Close the rear end of an underwater electronics tube at 305 m (3.1 MPa, proof 4.6 MPa), and let every lead out. The tube has a 130 mm seal bore and six M4 threads on a 140 mm circle in its end face. A plastic frame with a 148.8 mm hole must slide over the cap. It takes sixteen M10 fittings with 16 mm heads, two M16 ones with 22 mm heads, and a zinc anode 22 mm across on an M5 screw. Inside, a tray that brings 45 W of heat is screwed to the flat inner face by four M4, at ±25 and ±46 mm, 5 mm above the axis. Build 40 a year.

The cap must stop water and carry heat, so it is 6061-T6, turned from bar, drilled on the mill and hard anodised.

The rim is 148 mm, no wider than the frame's hole allows, and 8 mm thick under the screw heads. The spigot is 24 mm long, with two grooves 2 mm deep that squeeze a 2.5 mm O-ring by a fifth.

Pressure bends the disc. At 16 mm thick, resting on a 66 mm radius, it sees 1.24 × 3.1 × (66 / 16)² ≈ 65 MPa without holes. If the ports double that, it is 130 MPa at depth and about 195 MPa at proof, below the 240 MPa yield; the proof test must confirm it.

The ports are spread so that at least 9.7 mm of metal stays between any two, and about 4 mm between heads. Threads for tray and anode are blind, so they cannot leak. The anode's thread is masked from the anodising, and its screw goes in dry, for the zinc protects the cap only through bare metal.

The model, in build123d:

```python
"""Rear cap. z = 0 is the inner face, flush with the tube's end; z points outward along the axis, and y up."""

import math
from build123d import *

LEAD_IN = 0.5
PITCH = {2: 0.4, 3: 0.5, 4: 0.7, 5: 0.8, 6: 1, 8: 1.25, 10: 1.5, 12: 1.75, 16: 2}
CLEAR = {2: 2.4, 3: 3.4, 4: 4.5, 5: 5.5, 6: 6.6, 8: 9, 10: 11, 12: 13.5}
GROOVE_W = 3.4
GROOVE_DEPTH = 2
SEAL_PLAY = 0.1  # off the diameter of a spigot
TUBE_D = 140
SEAL_D = 130
SPIGOT_L = 24
LAND_D = 148
LAND_PCD = 140
LAND_SCREWS = 6
SPIGOT_GROOVES = (6, 14)  # from the shoulder
COLLAR_T = 8
CAP_T, CAP_BORE = 16, 114
PHASE_PORTS = {"front upper": (10, -27), "front lower": (42, -24), "rear upper": (10, -47), "rear lower": (28, -39)}  # x, y; mirrored in x
LAMP_PORT, SONAR_PORT, SWITCH_PORT, POWER_PORT = (20, 21), (26, 41), (10.5, -6), (43, 21)  # mirrored for the other lamp, beacon, tether and other battery
DEPTH_PORT, VENT_PORT = (0, 12), (0, 48)
PORT_D = 10
POWER_PORT_D = 16
ANODE_AT = (37, -3)
TAB_HOLES = ((25, 5), (46, 5))


def outline(corners):
    """A face through corners (x, y), (x, y, radius) or (x, y, -chamfer)."""
    return Face(Wire(path(corners, closed=True)))


def path(corners, closed=False):
    """Lines and arcs through the corners."""
    points, ends = [Vector(*c[:2]) for c in corners], []
    for k, (corner, here) in enumerate(zip(corners, points)):
        if len(corner) < 3:
            ends.append((here, None, here))
            continue
        back, on = (points[k - 1] - here).normalized(), (points[(k + 1) % len(points)] - here).normalized()
        half, size = math.radians(back.get_angle(on)) / 2, corner[2]
        run = size / math.tan(half) if size > 0 else -size
        crown = here + (back + on).normalized() * (size / math.sin(half) - size) if size > 0 else None
        ends.append((here + back * run, crown, here + on * run))
    edges = []
    for k, (start, crown, end) in enumerate(ends):
        if crown is not None:
            edges.append(Edge.make_three_point_arc(start, crown, end))
        elif start != end:
            edges.append(Edge.make_line(start, end))
        if closed or k + 1 < len(ends):
            edges.append(Edge.make_line(end, ends[(k + 1) % len(ends)][0]))
    return edges


def pairs(points):
    return [(side * p[0], *p[1:]) for p in points for side in (1, -1)]


def polar(radius, angle):
    return radius * math.cos(math.radians(angle)), radius * math.sin(math.radians(angle))


def circle_of(radius, count, first=0):
    return [polar(radius, first + 360 * k / count) for k in range(count)]


def facing(point, way):
    """A place whose z points that way."""
    return Location(Plane(point, z_dir=way))


def rod(diameter, low, high):
    return Solid.make_cylinder(diameter / 2, high - low, Plane.XY.offset(low))


def tapped(size, depth):
    """A blind thread along -z, with its tap drill three pitches deeper."""
    return rod(size, -depth, 0) + rod(round(size - PITCH[size] + 0.001, 1), -depth - 3 * PITCH[size], 0)


def grooves(diameter, levels):
    """Corners of O-ring grooves in a spigot, going up."""
    r = diameter / 2 - SEAL_PLAY / 2
    return [c for z in levels for c in ((r, z - GROOVE_W), (diameter / 2 - GROOVE_DEPTH, z - GROOVE_W), (diameter / 2 - GROOVE_DEPTH, z), (r, z))]


def turned(corners):
    """A body of revolution about z through corners (r, z)."""
    return Solid.revolve(Plane.XZ * outline(corners), 360, Axis.Z)


LEAD_PORTS = pairs([*PHASE_PORTS.values(), LAMP_PORT, SONAR_PORT, SWITCH_PORT])
HULL_BOLTS = circle_of(LAND_PCD / 2, LAND_SCREWS, 30)


def hull_spigot(collar):
    return [((SEAL_D - SEAL_PLAY) / 2, -SPIGOT_L, -1), *grooves(SEAL_D, [-z for z in reversed(SPIGOT_GROOVES)]), ((SEAL_D - SEAL_PLAY) / 2, 0), (collar / 2, 0, -LEAD_IN), (collar / 2, COLLAR_T, -LEAD_IN)]


with BuildPart() as cap:
    add(turned([(CAP_BORE / 2, -SPIGOT_L, -1), *hull_spigot(LAND_D), (TUBE_D / 2 - 4, COLLAR_T), (TUBE_D / 2 - 9, CAP_T), (0, CAP_T), (0, 0), (CAP_BORE / 2, 0, 1)]))
    with Locations(*LEAD_PORTS, DEPTH_PORT, VENT_PORT):
        Hole(PORT_D / 2)
    with Locations(*pairs([POWER_PORT])):
        Hole(POWER_PORT_D / 2)
    with Locations(*HULL_BOLTS):
        Hole(CLEAR[4] / 2)
    with Locations((*ANODE_AT, CAP_T)):
        add(tapped(5, 9), mode=Mode.SUBTRACT)
    with Locations(*[facing((*p, 0), (0, 0, -1)) for p in pairs(TAB_HOLES)]):
        add(tapped(4, 8.5), mode=Mode.SUBTRACT)

result = cap.part
```
